- Lid over the gear train on the side of a robot's wrist. It keeps grease in, and welding dust and splashes out.
- Coordinates: x toward the tool from the bend axis, z across, y outward.
- It lies on a flat machined face at y 85. That face runs from x −53 to 123; it is 92 high at the rear and 116 at the front.
- Openings in the face: Ø82 at x 0, Ø75 at x 49.5, Ø40 at x 99. Four Ø16 pockets, at (31.5, ±31.5) and (−39.3, ±20.9), cut into the edge of the Ø82.
- M5 threads, 12 deep, at (−41, ±35), (40, ±49) and (108, ±47).
- The gears and their pin stay below y 79.
- It gets knocked by fixtures and handled at service. Low mass counts.
- Quantity: 200 a year.

What matters is a flat rim that seals all round and a shell that survives knocks at the end of the arm. A thin sheet lid would dent and lift between screws. This one is A356, sand-cast, then faced and drilled.

- The outline follows the fork's face, so the lid closes all three openings and reaches every screw. Liquid gasket seals it.
- It stands 18 high. The sides slope inward toward the crown, which also lets the pattern leave the sand.
- The gears need no room above the face. The inside is hollowed by 10 all the same, which saves weight and leaves 8 mm at the crown in place of an 18 mm lump.
- The screw heads sit in pockets of Ø10, with floors 12 below the crown. 6 mm of metal stays under them, so an M5 x 16 gets 10 of thread.
- The steep sides turn in toward the crown 12 above the face. With that edge at 9 and pockets of Ø13, the lid would slope so low at the rear that the two heads there would stand 0.5 proud, and beside the two middle screws the pocket's outer wall would thin from 1.5 mm at the floor to nothing. As it is, all heads lie at least 1.8 below the skin, more than a sand casting scatters. The wall beside the middle screws is 3.3 mm at the floor and 2 mm at that edge, and runs out only above the heads. This costs some 40 g.
- Tumbling rounds the edges that a hand meets.

CAD program (build123d, mm):

```python
"""Side cover."""

import functools
import math
from collections import namedtuple
from build123d import *

Holes = namedtuple("Holes", "side level places d depth kind frame", defaults=["drill", Location()])  # drill, tap, port, ream, flat or mark
Seat = namedtuple("Seat", "side level centre steps cored", defaults=[0])  # steps: (diameter, level of its floor)


def stepped(start, *steps):
    """A turned outline from (diameter, z at which it ends)."""
    ends = [start, *(z for _, z in steps)]
    return tuple((d / 2, z) for k, (d, _) in enumerate(steps) for z in ends[k:k + 2])


LEAD_IN = 0.5
EDGE_BREAK = 0.5
PITCH = {3: 0.5, 4: 0.7, 5: 0.8, 6: 1, 8: 1.25, 10: 1.5, 12: 1.75, 16: 2, 20: 2.5}
CLEAR = {3: 3.4, 4: 4.5, 5: 5.5, 6: 6.6, 8: 9, 10: 11, 12: 13.5, 16: 17.5, 20: 22}
PORT = 10
PORT_PITCH = 1
PORT_THREAD = 11
FORK_FRONT = 125
FORK_ARM = (42, 85)
FORK_ARM_OUTLINE = [(-53, -46, 14), (20, -58, 80), (FORK_FRONT - 2, -58, 8), (FORK_FRONT - 2, 58, 8), (20, 58, 80), (-53, 46, 14)]
SIDE_COVER_BOLTS = [(x, s * z) for x, z in ((-41, 35), (40, 49), (108, 47)) for s in (1, -1)]
SIDE_COVER_TOP, SIDE_COVER_CROWN = 103, [(-14, -40, 8), (20, -46, 60), (108, -46, 8), (108, 46, 8), (20, 46, 60), (-14, 40, 8)]
SIDE_COVER_CUTS = [Holes("+Y", SIDE_COVER_TOP, SIDE_COVER_BOLTS, 10, 12, "flat"), Holes("+Y", FORK_ARM[1] + 6, SIDE_COVER_BOLTS, CLEAR[5], 6)]
CUT = Mode.SUBTRACT


def point(axis, level, u, v):
    return {"X": Vector(level, u, v), "Y": Vector(u, level, v), "Z": Vector(u, v, level)}[axis[-1]]


def toward(side):
    return point(side, -1 if side[0] == "-" else 1, 0, 0)


def plane(axis, level):
    return {"X": Plane.YZ.offset(level), "Y": Plane.XZ.offset(-level), "Z": Plane.XY.offset(level)}[axis]


def outline(corners):
    """A polygon; a third number rounds that corner."""
    if sum(a[0] * b[1] - a[1] * b[0] for a, b in zip(corners, [*corners[1:], corners[0]])) < 0:
        corners = corners[::-1]
    with BuildSketch(mode=Mode.PRIVATE) as sketch:
        Polygon(*[c[:2] for c in corners], align=None)
        for u, v, radius in (c for c in corners if len(c) > 2):
            fillet(sketch.vertices().sort_by_distance((u, v, 0))[0], radius)
    return sketch.sketch


def oblong(u0, u1, v0, v1, radius=0):
    return outline([(*p, radius) if radius else p for p in ((u0, v0), (u1, v0), (u1, v1), (u0, v1))])


def prism(sketch, axis, start, end, mode=Mode.ADD, draft=0, edge=0):
    """Extrudes a sketch along an axis; edge rounds the rim of its far end."""
    way = point(axis, 1 if end > start else -1, 0, 0)
    faces = [f if f.normal_at().dot(way) > 0 else -f for f in (plane(axis, start) * sketch).faces()]
    with BuildPart(mode=Mode.PRIVATE) as feature:
        extrude(faces, abs(end - start), dir=way)
        if draft:
            walls = [f for f in feature.faces() if abs(f.normal_at().dot(way)) < 0.01]
            add(feature.solid().draft(walls, Plane(point(axis, start, 0, 0), z_dir=way), draft), mode=Mode.REPLACE)
        if edge:
            fillet(feature.edges().group_by(Axis((0, 0, 0), way))[-1], edge)
    return feature.part if mode == Mode.PRIVATE else add(feature.part, mode=mode)


def spun(corners, axis="Z", centre=(0, 0), mode=Mode.ADD):
    """Revolves (radius, level) corners about an axis."""
    origin, along, across = point(axis, 0, *centre), point(axis, 1, 0, 0), point(axis, 0, -1, 0)
    return revolve(Plane(origin, x_dir=across, z_dir=across.cross(along)) * outline(list(corners)), Axis(origin, along), mode=mode)


def solid_of(line):
    return [(0, line[0][1]), *line, (0, line[-1][1])]


def machine(*cuts):
    """Cuts seats, each step with its lead-in, and holes; a tapped hole is drilled two pitches deeper."""
    cutters = []
    for cut in cuts:
        axis, out = cut.side[1], -1 if cut.side[0] == "-" else 1
        if isinstance(cut, Seat):
            line, top, centres, frame = [], cut.level, [cut.centre], Location()
            for d, floor in cut.steps:
                line += [(d / 2 + LEAD_IN, top), (d / 2, top - out * LEAD_IN), (d / 2, floor)]
                top = floor
        else:
            floor, centres, frame = cut.level - out * cut.depth, cut.places, cut.frame
            pilot = [(tap_drill(cut.d), floor - 2 * out * PITCH[cut.d])] if cut.kind == "tap" else []
            if cut.kind == "port":
                floor, pilot = cut.level - out * PORT_THREAD, [(PORT - PORT_PITCH, floor)]
            line = stepped(cut.level + out, (cut.d, floor), *pilot)
            if cut.kind == "mark":  # it ends in the drill's point
                line += ((0.1, floor - out * 0.3 * cut.d),)
        cutter = spun(solid_of(line), axis, mode=Mode.PRIVATE)
        cutters += [frame * Pos(point(axis, 0, *at)) * cutter for at in centres]
    if cutters:
        add(cutters, mode=CUT)


def countersink(*mouths):
    cutters = []
    for holes in mouths:
        floor = holes.level + (EDGE_BREAK + 1) * (1 if holes.side[0] == "-" else -1)
        cone = spun(solid_of([(holes.d / 2 + EDGE_BREAK, holes.level), (holes.d / 2 - 1, floor)]), holes.side[1], mode=Mode.PRIVATE)
        cutters += [Pos(point(holes.side, 0, *at)) * cone for at in holes.places]
    if cutters:
        add(cutters, mode=CUT)


def tap_drill(d):
    return round(d - PITCH[d] + 0.01, 1)


@functools.cache
def side_cover_skin():
    with BuildPart() as skin:
        prism(outline(FORK_ARM_OUTLINE), "Y", FORK_ARM[1], FORK_ARM[1] + 3)
        eaves = [(x + (2 if x < 0 else -2 if x > 100 else 0), z - math.copysign(2, z), r) for x, z, r in FORK_ARM_OUTLINE]
        # The steep sides end above the screw heads, so that no head stands proud
        loft([plane("Y", y) * outline(c) for y, c in ((FORK_ARM[1] + 3, FORK_ARM_OUTLINE), (FORK_ARM[1] + 12, eaves), (SIDE_COVER_TOP, SIDE_COVER_CROWN))], ruled=True)
    return skin.part


@functools.cache
def side_cover_room():
    with BuildPart() as room:
        prism(oblong(-21, 101, -35, 35, 20), "Y", FORK_ARM[1] - 6, FORK_ARM[1] + 10, draft=10, edge=4)
    return room.part


def flats(part, side, level):
    """The flat faces that look toward a side at a level."""
    return [f for f in part.faces().filter_by(GeomType.PLANE)
            if f.normal_at().dot(toward(side)) > 0.9999 and abs((f.center() - point(side, level, 0, 0)).dot(toward(side))) < 0.001]


def seat_face(part, side, level):
    return max(flats(part, side, level), key=lambda f: f.area)


skin = side_cover_skin()
room = side_cover_room()
cuts = SIDE_COVER_CUTS
rims = ()
mouths = ()

with BuildPart() as piece:
    add(skin)
    for side, level in rims:
        for edge in seat_face(skin, side, level).outer_wire().edges():  # a chamfer runs on through tangent edges; the foot of a wall gets none
            sharp = [e for e in seat_face(piece.part, side, level).edges() if e.distance_to(edge @ 0.5) < 0.01]
            if sharp and not skin.is_inside(edge @ 0.5 + toward(side), 0.1):
                chamfer(sharp, EDGE_BREAK)
    add(room, mode=CUT)
    machine(*cuts)
    countersink(*mouths)

result = piece.part
```
